Two small servo motors drive a welding robot's wrist by toothed belts. Each passes through a window in the forearm's wall and needs a mount there that also lets us tension its belt. That makes 800 mounts a year.

From the motor's axis, with x along the belt: the window is 45 mm in x and 50 in y. It lies in a recess 56 mm high in y. The wall has M4 threads at x ±27, y ±12. The motor's face lies flush with the wall. It is 40 mm square, with a 30 mm pilot 2.5 mm high and four M3 threads on a 46 mm circle at 45°.

The pulley's flange is 45 mm across and turns 3.5 mm above the motor's face. The belt's strands pass at y ±21. The motor has to shift 1 mm each way in x. The other motor's encoder, 34 mm across, comes up through the wall 52.5 mm away along x, and shifts as much.

The motor weighs 0.62 kg, and the belt pulls up to 22 N more on one strand than on the other.

Height decides this part. The pilot stands 2.5 mm up and the pulley begins at 3.5, so a flat 3 mm plate covers the one and clears the other by 0.5 mm.

The M3 screws sit at 23 mm radius, just at the pulley's rim, where a normal head would rub. They are countersunk flush. The M4 heads may stand up, because they lie outside the pulley and between the belt's strands.

The plate is 66 × 54 mm. It overlaps the window by 10.5 mm at each end, where the M4 screws hold it, and fits the 56 mm recess. It can't be much longer: its end lies 2.5 mm from the other motor's encoder, and 0.5 mm when both motors have shifted toward each other. Those screws pass through slots 4.5 mm wide with 1 mm of travel each way, so the belt is tensioned by sliding plate and motor together. A 30.2 mm hole centres the motor.

Laser-cut S235 suits a flat shape with slots and needs no tool. Only the countersunk holes need a drill afterwards. The plate is tumbled and zinc plated.

CAD program (OpenSCAD, mm):

```openscad
// Motor plate.

$fn = 96;
eps = 0.01;

// Motor: pilot diameter, bolt circle and screw size
pilot = 30;
pcd = 46;
screw = 3;
screw_clearance = 3.4;

MOTOR_PLATE = [66, 54, 3];
corner = 3;
SLOT = 2;
slot_d = 4.5;

w = MOTOR_PLATE[0];
h = MOTOR_PLATE[1];
t = MOTOR_PLATE[2];


module oblong(w, h, r) {
    offset(r) square([w - 2 * r, h - 2 * r], center = true);
}

module slot(length, d) {
    hull()
        for (s = [-1, 1])
            translate([s * length / 2, 0]) circle(d = d);
}

// Clearance hole in the clamped piece, countersunk
module cleared(size, d, grip) {
    r = d / 2;
    head = 1.12 * size;
    rotate_extrude()
        polygon([
            [0, -eps],
            [r, -eps],
            [r, grip - head + r],
            [head, grip],
            [head, grip + 2],
            [0, grip + 2]
        ]);
}


difference() {
    linear_extrude(t)
        difference() {
            oblong(w, h, corner);
            circle(d = pilot + 0.2);
            for (x = [-27, 27], y = [-12, 12])
                translate([x, y]) slot(SLOT, slot_d);
        }

    for (a = [45 : 90 : 315])
        rotate([0, 0, a])
            translate([pcd / 2, 0, 0])
                cleared(screw, screw_clearance, t);
}
```
